Fittings are clamped round the thin-skinned arm stubs of a drone. Something inside must carry the clamp's grip to the metal socket within, and a lead must get in there too. Stations run outward from the hull's centre.

- Stub skin: 1.2 mm ABS, 48.6 mm inside and 51 mm outside, in an upper and a lower half that close round the piece. Inward of station 261 it flares into the hull: at 238 by 3.5 mm at each side and 0.6 mm on top, but not underneath.
- Socket: 35 mm outside up to station 263, 37 mm beyond. The piece comes on from the inner end.
- Clamp: stations 258 to 274. A rope loop also pulls on the stub at 240 to 246.
- Worst load: 225 N downward through the clamp, acting 155 mm to one side of the stub, so with a twist of up to 35 N m about it. Two M4 bolts draw this clamp's halves together.
- On top, at 266, the skin has a 10.4 mm hole. The clamp has a recess of the same width, reaching 30 mm from the axis.
- A 3 mm lead enters there and runs inward over the socket.
- 160 a year.

A 1.2 mm skin would dent under a clamp, so the space between skin and socket needs filling without blocking the lead. I print a ribbed sleeve in PA12; the inner ribs and the side branch would be slow to machine.

A 2 mm ring, 48.4 mm outside, lies under the skin, from station 261 outward with 0.1 mm of glue all round. Ten ribs, 2 mm thick, pass the grip to the socket. The sleeve runs from station 238 to 278, so it backs both the clamp and the rope loop. At the sides, though, the skin stands 1.5 to 3 mm off the ring under the rope; that wedge must be filled with thickened epoxy as the halves are closed, or the rope can dent the skin there. From 263 outward the ribs are cut back to clear the 37 mm part, and the step that this leaves stops the sleeve endways.

On top stands a nipple, 10 mm outside with a 7 mm bore, ending 29.5 mm from the axis. It passes through the skin into the clamp's recess and sets the clamp's angle. It can't hold the worst twist alone: 35 N m at 25.5 mm is 1.4 kN, or 34 MPa of shear on its 40 mm², too much for printed PA12. The clamp's grip must take most of it. The clamp is bored 0.2 mm wider than the stub, so I count only on its pressure on top and underneath. With its two M4 bolts at 1 kN each (0.8 N m over the nut's own drag) and a friction of 0.2, it holds 4 x 0.2 x 1 kN x 25.5 mm = 20 N m. That leaves the nipple 15 N m, or 15 MPa of shear; printed PA12 bears some 25 MPa, so the nipple holds, but only with the bolts kept tight. Its bore brings the lead in. No rib stands below it, so the lead runs on between two of them.

The part in CadQuery (millimetres):

```python
"""Clamp liner."""

import cadquery as cq

GLUE = 0.1  # play of a bonded seat
SKIN = 1.2
STUB_D = 51
LINER_START, LINER_END, LINER_WALL, LINER_RIBS = 238, 278, 2, 10  # carries clamp and rope loop through the skin to the socket
NIPPLE_D = 10
NIPPLE_BORE = 7
NIPPLE_TOP = 29.5
SOCKET_D = 35
LAND_D = STUB_D - 2 * SKIN - 2 * GLUE
SOCKET_NECK_D = 37
SOCKET_STEP = 263
CLAMP_R = 266


def make_stub_liner():
    """Its ribs sit on the socket and against its step; leads run between them."""
    length = LINER_END - LINER_START
    rib = (LAND_D - SOCKET_D) / 2
    start = cq.Workplane("XY", origin=(0, 0, LINER_START))
    ring = start.circle(LAND_D / 2).circle(LAND_D / 2 - LINER_WALL).extrude(length)
    ribs = (
        start.polarArray(LAND_D / 2 - LINER_WALL / 2 - rib / 2, 180 / LINER_RIBS, 360, LINER_RIBS)
        .rect(rib, LINER_WALL)
        .extrude(length)
    )
    socket = start.circle(SOCKET_D / 2 + GLUE).extrude(length)
    neck = (
        cq.Workplane("XY", origin=(0, 0, SOCKET_STEP))
        .circle(SOCKET_NECK_D / 2 + GLUE)
        .extrude(LINER_END - SOCKET_STEP)
    )
    return ring.union(ribs).cut(socket).cut(neck)


plain = make_stub_liner()
nipple_end = cq.Workplane("YZ", origin=(-NIPPLE_TOP, 0, CLAMP_R))
nipple = nipple_end.circle(NIPPLE_D / 2).extrude(NIPPLE_TOP - LAND_D / 2 + LINER_WALL)
bore = nipple_end.circle(NIPPLE_BORE / 2).extrude(NIPPLE_TOP - SOCKET_NECK_D / 2)

result = plain.union(nipple).cut(bore)
```
